- Five teaching keys in the end cap of a robot's wrist, pressed by finger. It also seals the key openings.
- Datum: the cap's flat inner face, with its centre at 0, 0.
- Cap: 2.5 mm thick, with round openings of 8.4 mm at the inner face, at 0, 0 and at ±9, ±9 mm.
- Key board: its face is 5 mm inside the datum, held by four bosses of 5.6 mm diameter at radius 20 mm, on the x and y axes.
- Switches: 1.5 mm high, one under each key.
- The board has two 1.6 mm holes, at 15.5, 5 and at -15.5, -5 mm, and is 1.6 mm thick.
- Lint and splashes, IP54, 0 to 40 °C.
- 500 a year.

One soft mat does the work of five keys, five springs and a seal. Silicone stays supple over the temperature range and is pressed in a simple two-part mould.

The mat is 33 mm square and 1 mm thick, which fits between the bosses. With the mat flat against the cap, keys of 8 mm, tapering to 7.6 mm, pass the openings and stand 0.8 mm proud, so a finger finds them. Under each, a stem reaches 3.3 mm below the cap's inner face and ends 0.2 mm above its switch. Without that play, a key could be held down once the board is screwed home.

The seal is a closed frame, 2 mm wide and 5.7 mm deep, with its top level with the mat's. In the 5 mm space the board squeezes it by 0.7 mm, or 12%, all round.

The extra 0.7 mm is at the frame's foot, because a bead of that height on top of a 5 mm frame would use up the keys' play. Height over width would be 5 / 2 = 2.5 for the frame and 0.7 / 1.2 = 0.58 for a bead 1.2 mm wide, so the frame would take about 0.7 x 2.5 / 3.08 = 0.57 mm of the squeeze. The mat would sink off the cap by as much: the keys would stand only 0.2 mm proud, and the stems would press on their switches by up to 0.4 mm and could hold them down. With no bead, the mat stays against the cap and the stems keep their 0.2 mm.

Two pegs drop into the board's holes and keep the stems over the switches during assembly. Keys, stems and pegs taper for the mould.

The model, in build123d:

```python
"""Keypad. A silicone mat with five keys, each with a stem down to its switch. The key board squeezes its closed frame against the cap"""

from build123d import *

BOARD_T = 1.6
COVER_WALL = 2.5
KEYS = ((0, 0), (9, 9), (-9, 9), (-9, -9), (9, -9))
KEY_D = 8
KEY_MAT_W = 33
KEY_MAT_T = 1
UP, DOWN = (Align.CENTER, Align.CENTER, Align.MIN), (Align.CENTER, Align.CENTER, Align.MAX)


def on(frame, places):
    return [frame * p for p in places]


KEY_BOSS_H, SWITCH_H, KEY_PLAY, KEY_FRAME_W, KEY_SQUEEZE = 5, 1.5, 0.2, 2, 0.7
KEY_PEGS, KEY_PEG_D = [Pos(side * (KEY_MAT_W - KEY_FRAME_W) / 2, side * 5) for side in (1, -1)], 1.6  # they locate the mat on its board

with BuildPart() as keypad:
    with BuildSketch():
        RectangleRounded(KEY_MAT_W, KEY_MAT_W, 7.5)
    extrude(amount=-KEY_MAT_T)
    with BuildSketch():
        for edge, mode in ((0, Mode.ADD), (KEY_FRAME_W, Mode.SUBTRACT)):
            RectangleRounded(KEY_MAT_W - 2 * edge, KEY_MAT_W - 2 * edge, 7.5 - edge, mode=mode)
    extrude(amount=-KEY_BOSS_H - KEY_SQUEEZE)  # all the squeeze is at the foot, so the mat stays against the cap
    with Locations(*KEYS):
        Cone(KEY_D / 2, KEY_D / 2 - 0.2, COVER_WALL + 0.8, align=UP)
        Cone(2, 2.4, KEY_BOSS_H - SWITCH_H - KEY_PLAY, align=DOWN)
    with Locations(on(Pos(0, 0, -KEY_BOSS_H - KEY_SQUEEZE), KEY_PEGS)):
        Cone(KEY_PEG_D / 2 - 0.05, KEY_PEG_D / 2, BOARD_T, align=DOWN)

result = keypad.part
```
